Two posts at the front of a robot's lifting deck keep it level while a separate screw does the lifting, so 1,200 a year are needed. Each slides in a bought bronze bush, 20 mm in bore to F7 and 118 long; with the deck up, the underside of the deck's 10 mm steel frame is 58 mm above the bush's top, and a stop collar under the post must stay 6 mm below the bush. The post hangs from the frame in a seat 1 mm deep, moves 50 mm in dusty air with a film of grease, and bends under as much as 200 N m at its upper end when the robot stops hard with an off-centre load.

Bending at the top and wear in the bush decide this part. Hardened shafting meets both: a hard skin to slide on, and a core soft enough to tap.

The length adds up as 1 + 58 + 118 + 6 = 183 mm. The post is ground to 19.96 mm, which leaves about 0.08 mm of play in the bush.

An M12 thread, 20 mm deep, lets one bolt pull the top face hard into its seat; I estimate that the wide face then stays fully shut up to about 195 N m, so the hardest stop just begins to open it. An M8 thread below holds the stop collar.

Two flats, 17 mm across, take a spanner while the bolt is tightened. They lie 10 to 22 mm below the top, and enter the bush only over the last 13 mm of the way down. Flats and thread together leave a section modulus of about 600 mm³, so 200 N m makes about 330 MPa there, the highest stress in the post. Both ends are chamfered by 0.5 mm.

CAD program (build123d, mm):

```python
"""Front guide post. A hexagon bolt M12 of class 10.9, tightened to 105 N m on bare faces, holds it shut on its seat."""

from build123d import *

LEAD_IN = 0.5
OVERTRAVEL = 6
DECK_TOP = 348
MAT_T, DECK_T, FRAME_T = 2, 5, 10
FRAME_Z = DECK_TOP - MAT_T - DECK_T - FRAME_T
POST_D = 20
POST_PLAY, POST_SEAT = 0.04, 1  # the posts stand in milled seats, and run with 0.08 of play in their F7 bushes
POST_FLATS, POST_FLATS_L, POST_FLATS_DOWN = 17, 12, 16  # for a spanner
GUIDE_L = 80
GUIDE_FLANGE_T = 8
FRONT_GUIDE_L = 118  # far from the lifting screw the bushes are of the long type, so that a deck laden at the back sinks without wedging
TOP_Z = 260
TOP_T = 5
TOP_FACE = TOP_Z + TOP_T
FRONT_POST_Z, POST_Z = (TOP_FACE + GUIDE_FLANGE_T - length - OVERTRAVEL for length in (FRONT_GUIDE_L, GUIDE_L))
FRONT_POST_L, POST_L = (FRAME_Z + POST_SEAT - z for z in (FRONT_POST_Z, POST_Z))
POST_THREAD = 20
UP = (Align.CENTER, Align.CENTER, Align.MIN)
SIDES = (-1, 1)


def dots(places, d):
    with BuildSketch(mode=Mode.PRIVATE) as sketch:
        with Locations(*places):
            Circle(d / 2)
    return sketch.sketch


def blind(places, d, plane, depth):
    """Blind holes into the face that lies at this plane."""
    extrude(plane * dots(places, d), amount=-depth, mode=Mode.SUBTRACT)


def level(z):
    return Plane.XY.offset(z)


def under(z):
    """A face that looks down; its y runs backward."""
    return Plane((0, 0, z), (1, 0, 0), (0, 0, -1))


length = FRONT_POST_L

with BuildPart() as post:
    Cylinder((POST_D - POST_PLAY) / 2, length, align=UP)
    chamfer(post.edges().filter_by(GeomType.CIRCLE), LEAD_IN)
    with Locations(*[(s * (POST_FLATS + POST_D) / 2, 0, length - POST_FLATS_DOWN) for s in SIDES]):
        Box(POST_D, POST_D, POST_FLATS_L, mode=Mode.SUBTRACT)
    blind([(0, 0)], 12, level(length), POST_THREAD)
    blind([(0, 0)], 8, under(0), POST_THREAD)

result = post.part
```
